- Closes a stator slot once its coil is in, so that no wire can reach the rotor or touch bare steel at the mouth.
- Quantity: 36,000 a year, twelve to a motor.
- The slot's inner end is 18.2 mm from the motor's axis. It opens to the rotor through a mouth 2 mm wide between the tooth tips.
- Paper lining covers the slot's sides but not the mouth side. Between the linings there are 5.9 mm at 18.2 mm from the axis, and 7.3 mm at 20.7 mm.
- Core length 50 mm; the lining stands out 3 mm at each end.
- It goes in along the slot, against the wires.
- 400 V, hot oil, varnish.

The wedge has to slide in lengthwise past the wires, so it should be smooth and springy. Polyester film of 0.25 mm does that; it is blanked on a steel-rule die and formed hot into a shallow channel.

The channel's web lies on the tooth tips and bridges the 2 mm mouth. Its legs lie inside the paper lining and reach 2.5 mm up the slot. The two insulators overlap there, and leave no straight path from copper to steel at the corner.

The legs spread with the slot's sides. The slot narrows towards the rotor, so the wedge can't work its way out through the mouth. Corners are rounded to 0.5 mm outside. At 56 mm it ends flush with the lining.

The part in CadQuery (millimetres):

```python
"""Slot wedge."""

from math import cos, pi, tan
import cadquery as cq

STACK = 50
SLOTS = 12
TOOTH_W = 3.2
SLOT_TOP = 18.2
LINER_T = 0.25
CUFF = 3
WEDGE_LEG = 2.5
WEDGE_R = 0.5


def slot_side(x, inset):
    return x, x * tan(pi / SLOTS) - (TOOTH_W / 2 + inset) / cos(pi / SLOTS)


def wedge_outline(inset=0):
    """The room behind the slot's mouth, between the liner's legs."""
    side = [slot_side(x, LINER_T + inset) for x in (SLOT_TOP + inset, SLOT_TOP + WEDGE_LEG)]
    points = [(x, -y) for x, y in side] + side[::-1]
    return (
        cq.Sketch()
        .polygon(points + points[:1])
        .vertices("<X")
        .fillet(WEDGE_R - inset)
        .reset()
    )


length = STACK + 2 * CUFF
room = cq.Workplane("XY").placeSketch(wedge_outline(LINER_T)).extrude(length)
wedge = cq.Workplane("XY").placeSketch(wedge_outline()).extrude(length).cut(room)

result = wedge
```
